On top of a robot's forearm, two hoses arrive from the right and must be held there, with a roof over the cables that leave them.

Zero is the middle of a cast pad's top; x points forward, y left. The pad is 36 long and 80 wide, with M8 threads at y = ±25. The hose clamps hang from M10 studs at (−76, −85) and (64, −85), and end in trumpets of Ø84 and Ø104. Cables cross underneath to sockets at y = 134, x = 8 to 77.

In front of the pad the arm is round, Ø238, with its axis 206 mm below zero. Behind x = −133 stands a box. Above, a sliding hose with Ø80 rings runs forward along y = −15, its axis 66 mm up; it may sag onto the front edge.

Each clamp pulls about 100 N. The arm carries this part everywhere, so keep it light. Spatter falls from above. 1,500 a year.

A roof with a front apron is a single bent sheet. In 5 mm aluminium 5052 it weighs about 1.1 kg; steel of the same thickness would weigh three times that, at the cost of payload. It is laser cut, rolled at the front, tumbled and powder coated.

The sheet runs from x = −128, just clear of the box, to 127, which spans the diameters of both trumpets. Across, it reaches from y = −103 to 140, over the clamps on one side and the sockets on the other.

The front turns down with an inside radius of 40 mm. A hose that sags onto it meets a round edge, and the bend starts beyond the front clamp's foot, which therefore sits on flat sheet. The apron hangs 103 mm below the pad. An arc of radius 124 is cut out of it round the arm's axis and leaves a 5 mm gap to the casting.

Two Ø9 holes take the M8 screws and two of Ø11 the clamps' studs.

CAD program (CadQuery, mm):

```python
"""Hose bracket. The origin lies on the elbow's axis; the middle of the pad's top is at (378, 0, 165)."""

import cadquery as cq

ARM_DROP = 41  # the round arm's axis lies so far below the origin
AXIS_4 = (0, -ARM_DROP)
CLEAR = {3: 3.4, 4: 4.5, 5: 5.5, 6: 6.6, 8: 9, 10: 11, 12: 13.5, 16: 17.5, 20: 22, 24: 25}
BRACKET_PAD, BRACKET_Z = 378, 165
BRACKET_SCREWS = [(BRACKET_PAD, -25), (BRACKET_PAD, 25)]
BRACKET_T, BRACKET_BEND, BRACKET_FRONT, BRACKET_SIDES, SADDLE_D = 5, 40, 500, (-103, 140), 248
BRACKET = [(250, BRACKET_Z), (BRACKET_FRONT, BRACKET_Z), (BRACKET_FRONT, 62)]  # x, z along its inside
BRACKET_HOLDERS = [(302, -85), (442, -85)]

(back, _), _, (_, foot) = BRACKET
bend_x, bend_z = BRACKET_FRONT - BRACKET_BEND, BRACKET_Z - BRACKET_BEND

bracket = (
    cq.Workplane("XZ", origin=(0, BRACKET_SIDES[1], 0))
    .moveTo(back, BRACKET_Z)
    .lineTo(bend_x, BRACKET_Z)
    .tangentArcPoint((BRACKET_FRONT, bend_z), relative=False)
    .lineTo(BRACKET_FRONT, foot)
    .lineTo(BRACKET_FRONT + BRACKET_T, foot)
    .lineTo(BRACKET_FRONT + BRACKET_T, bend_z)
    .tangentArcPoint((bend_x, BRACKET_Z + BRACKET_T), relative=False)
    .lineTo(back, BRACKET_Z + BRACKET_T)
    .close()
    .extrude(BRACKET_SIDES[1] - BRACKET_SIDES[0])
)

saddle = (
    cq.Workplane("YZ", origin=(BRACKET_FRONT, 0, 0))
    .moveTo(*AXIS_4)
    .circle(SADDLE_D / 2)
    .extrude(BRACKET_T)
)

result = (
    bracket.cut(saddle)
    .copyWorkplane(cq.Workplane("XY", origin=(0, 0, BRACKET_Z + BRACKET_T)))
    .pushPoints(BRACKET_SCREWS)
    .hole(CLEAR[8], BRACKET_T)
    .pushPoints(BRACKET_HOLDERS)
    .hole(CLEAR[10], BRACKET_T)
)
```
